In the pad drives of a window cleaning robot, this wheel takes the motion from a brass worm and passes it to a steel pinion on the same axis. Heights are from the worm's axis.

- Worm: single start, right-handed, normal module 0.8, pressure angle 20°, pitch diameter 5.6 mm, lead angle 8.2°. Centre distance 14.92 mm at 90°, ratio 30:1.
- Pinion: 13 teeth of module 0.8, profile shift +0.3, each 0.16 mm thinner at the pitch circle for backlash. From -3.4 to +3.4 mm its teeth reach only 10.8 mm across and are free for this wheel. Below, the full teeth form a step.
- Room: 27.2 mm across, from -4.5 to +4.2 mm.
- 270 rpm, both directions, in grease.
- Peak force at the teeth: 34 N. The torque must pass to the pinion without slip.
- 200,000 a year.

Acetal runs quietly on a greased brass worm and can be moulded to near its final shape. The blank is injection moulded with its inner splines. The 30 teeth are then hobbed while it sits on a splined arbor, so they run true to the bore that carries it.

The teeth are 6 mm wide and lean by 8.2°, right-handed, to match the worm. The pitch diameter is 30 x 0.8 / cos 8.2° = 24.25 mm.

The bore is the pinion's own tooth form, 0.05 mm tight, so the torque goes through 13 teeth instead of friction. A 45° lead-in helps it start. The hub is 14 mm across and fills the 6.8 mm of free length, so it is pressed down until it meets the step.

A central web, 2.4 mm thick, joins hub and rim. The recesses on its two sides are alike, so the blank cools evenly and stays flat.

CAD program (build123d, mm):

```python
"""Worm wheel. Right-handed helical teeth, at the worm's lead angle; z = 0 is their middle."""

import math
from build123d import *

DRAFT = 0.7  # degrees, on ribs, bosses and inner walls
DECK_Z = 37
MODULE, PRESSURE_ANGLE, BACKLASH = 0.8, 20, 0.16  # the backlash comes off the worm and the pinion
WORM_PITCH_D = 5.6
WHEEL_TEETH = 30
PINION_TEETH = 13
SHIFT = 0.3
HELIX = math.degrees(math.asin(MODULE / WORM_PITCH_D))
WORM_LEAD = math.pi * MODULE / math.cos(math.radians(HELIX))
WHEEL_PITCH_D = WORM_LEAD * WHEEL_TEETH / math.pi
WHEEL_W, WHEEL_HUB_D, WHEEL_RIM_D, WEB_T = 6, 14, 18.6, 2.4
PINION_STEP_Z = 33.6
PINION_TOP_Z = 40.4
PINION_STUB_D = 10.8
PINION_PRESS = 0.05


def peg(at, d, z0, z1, angle=DRAFT):
    """A boss or a cored hole, d across at z0, narrowing toward z1."""
    high = abs(z1 - z0)
    return Solid.make_cone(d / 2, d / 2 - high * math.tan(math.radians(angle)), high, Plane((*at, z0), z_dir=(0, 0, z1 - z0)))


def polar(r, degrees):
    return (r * math.cos(math.radians(degrees)), r * math.sin(math.radians(degrees)))


def gear_outline(teeth, pitch_d, shift=0, thin=0):
    """Involute teeth with round roots, one of them on +x."""
    pitch_r, angle, step = pitch_d / 2, math.radians(PRESSURE_ANGLE), 360 / teeth
    base_r, root_r, tip_r = pitch_r * math.cos(angle), pitch_r + (shift - 1.25) * MODULE, pitch_r + (shift + 1) * MODULE
    involute = lambda a: math.tan(a) - a
    thick = math.pi * pitch_r / teeth + 2 * shift * MODULE * math.tan(angle) - thin
    half = lambda r: math.degrees(thick / pitch_d + involute(angle) - involute(math.acos(base_r / r)))
    foot_r = max(base_r, root_r + 0.3 * MODULE)
    radii, edges = (foot_r, (foot_r + tip_r) / 2, tip_r), []
    for middle in (k * step for k in range(teeth)):
        rise, fall = ([polar(r, middle + way * half(r)) for r in radii[::-way]] for way in (-1, 1))
        edges += [Edge.make_three_point_arc(*rise), Edge.make_line(rise[-1], fall[0]), Edge.make_three_point_arc(*fall),
                  Edge.make_three_point_arc(fall[-1], polar(root_r, middle + step / 2), polar(foot_r, middle + step - half(foot_r)))]
    return Face(Wire(edges))


def pinion_outline(thin=0, stub_d=0):
    with BuildSketch() as outline:
        add(gear_outline(PINION_TEETH, MODULE * PINION_TEETH, SHIFT, BACKLASH + thin))
        if stub_d:
            Circle(stub_d / 2, mode=Mode.INTERSECT)
    return outline.sketch


def wheel_body(rim):
    """Web and splined hub of the worm wheel, inside a rim with or without its teeth."""
    hub_z, top_z = PINION_STEP_Z - DECK_Z, PINION_TOP_Z - DECK_Z
    with BuildPart() as wheel:
        add(rim)
        add([peg((0, 0), WHEEL_RIM_D, side * WHEEL_W / 2, side * WEB_T / 2, 2) for side in (-1, 1)], mode=Mode.SUBTRACT)
        add([peg((0, 0), WHEEL_HUB_D, 0, z) for z in (hub_z, top_z)])
        extrude(pinion_outline(PINION_PRESS, PINION_STUB_D - PINION_PRESS), amount=WHEEL_W, both=True, mode=Mode.SUBTRACT)
        add(peg((0, 0), PINION_STUB_D + 0.3, hub_z, hub_z + 1.3, 45), mode=Mode.SUBTRACT)
    return wheel.part


twist = math.degrees(WHEEL_W * math.tan(math.radians(HELIX)) / (WHEEL_PITCH_D / 2))
foot = Pos(0, 0, -WHEEL_W / 2) * Rot(0, 0, -twist / 2) * gear_outline(WHEEL_TEETH, WHEEL_PITCH_D)

result = wheel_body(Solid.extrude_linear_with_rotation(foot, (0, 0, -WHEEL_W / 2), (0, 0, WHEEL_W), twist))
```
